Two jaws of a pair of pruning shears turn on this part. Z = 0 is the face where they meet.

The moving jaw fills Z −3.2 to 0 and has an 8 mm round bore. The fixed jaw fills Z 0 to 3.5; its hole is 8.05 mm with two flats 6.3 mm apart, and your part must not turn in it. Under the moving jaw goes a wave washer, 8.2 × 14 mm, 0.5 mm high when free and 0.2 when flat, which gives 40 N. On the fixed jaw sits a standard M6 lock nut; allow it 7 mm of height. Tightening the nut must flatten the washer, and must not clamp up on the bolt first.

A hard cut loads the pivot sideways with 900 N. The owner readjusts it at home, and it sees rain and sap. We need 200,000 a year.

At this volume a headed bolt beats a turned one: 23MnB4 steel, cold headed with its flats, thread rolled, hardened, ground on the journal and nickel plated.

The 7.95 mm journal gives 0.05 mm of play. It bears on the moving jaw over 2.8 mm: 900/(7.95 × 2.8) = 40 MPa.

The flats are 6.2 mm apart and reach from Z = −0.4 to 3.1. So the round part stops 0.4 mm short of the fixed jaw, and the key 0.4 mm short of the nut. Neither can bottom before the washer is flat. With the washer still free, 2.8 mm of key is engaged, enough to hold the bolt while the nut is run on.

Between key and thread is a relief of 4.7 mm diameter, so the nut runs down freely onto the jaw. The domed head is 14 mm across, to cover the washer, and 3 mm high.

CAD program (FreeCAD, mm):

```python
"""Pivot bolt."""

import math

import FreeCAD as App
import Part
from FreeCAD import Vector

HOOK_T, BLADE_T = 3.5, 3.2
JOURNAL_D = 7.95
TAKE_UP = 0.4  # the journal and the key each end so much short of the hook's faces, so that the nut sets the tension
KEY_FLATS, KEY_L, KEY_LEAD = 6.2, HOOK_T - TAKE_UP, 0.3  # the flats keep the bolt from turning in the hook
BOLT_HEAD_D, BOLT_HEAD_RIM, BOLT_HEAD_H = 14, 1.5, 3
BOLT_THREAD, BOLT_PITCH, BOLT_DOME = 6, 1, 0.8  # M6, for an ISO 7040 nut
NECK_D, THREAD_START = 4.7, KEY_L + BOLT_PITCH  # a relief at the thread's root, over which the nut runs freely
NUT_H = 7
WASHER_T = 0.2


def dome_radius(d, h):
    """Radius of the sphere whose cap has the diameter d and the height h."""
    return (d**2 / 4 + h**2) / (2 * h)


def dome_arc(d, rim_z, top_z):
    """Half profile of a cap of diameter d, from its rim at rim_z to its top on the axis at top_z."""
    r = dome_radius(d, abs(top_z - rim_z))
    a = math.asin(d / 2 / r) / 2
    mid_z = top_z + math.copysign(r * (1 - math.cos(a)), rim_z - top_z)
    return Part.Arc(Vector(d / 2, 0, rim_z), Vector(r * math.sin(a), 0, mid_z), Vector(0, 0, top_z)).toShape()


seat_z, tip_z = -BLADE_T - WASHER_T, HOOK_T + NUT_H
side = Part.makePolygon([
    Vector(BOLT_HEAD_D / 2, 0, seat_z - BOLT_HEAD_RIM),
    Vector(BOLT_HEAD_D / 2, 0, seat_z),
    Vector(JOURNAL_D / 2, 0, seat_z),
    Vector(JOURNAL_D / 2, 0, KEY_L - KEY_LEAD),
    Vector(JOURNAL_D / 2 - KEY_LEAD, 0, KEY_L),
    Vector(NECK_D / 2, 0, KEY_L),
    Vector(NECK_D / 2, 0, THREAD_START),
    Vector(BOLT_THREAD / 2, 0, THREAD_START),
    Vector(BOLT_THREAD / 2, 0, tip_z),
])
tip_dome = dome_arc(BOLT_THREAD, tip_z, tip_z + BOLT_DOME)
axis = Part.makeLine(Vector(0, 0, tip_z + BOLT_DOME), Vector(0, 0, seat_z - BOLT_HEAD_H))
head_dome = dome_arc(BOLT_HEAD_D, seat_z - BOLT_HEAD_RIM, seat_z - BOLT_HEAD_H)
profile = Part.Wire(side.Edges + [tip_dome, axis, head_dome])
bolt = Part.Face(profile).revolve(Vector(0, 0, 0), Vector(0, 0, 1), 360)

flats = [  # the two flats
    Part.makeBox(JOURNAL_D, JOURNAL_D, TAKE_UP + KEY_L, Vector(x, -JOURNAL_D / 2, -TAKE_UP))
    for x in (-KEY_FLATS / 2 - JOURNAL_D, KEY_FLATS / 2)
]

result = bolt.cut(flats)
Part.show(result)
```
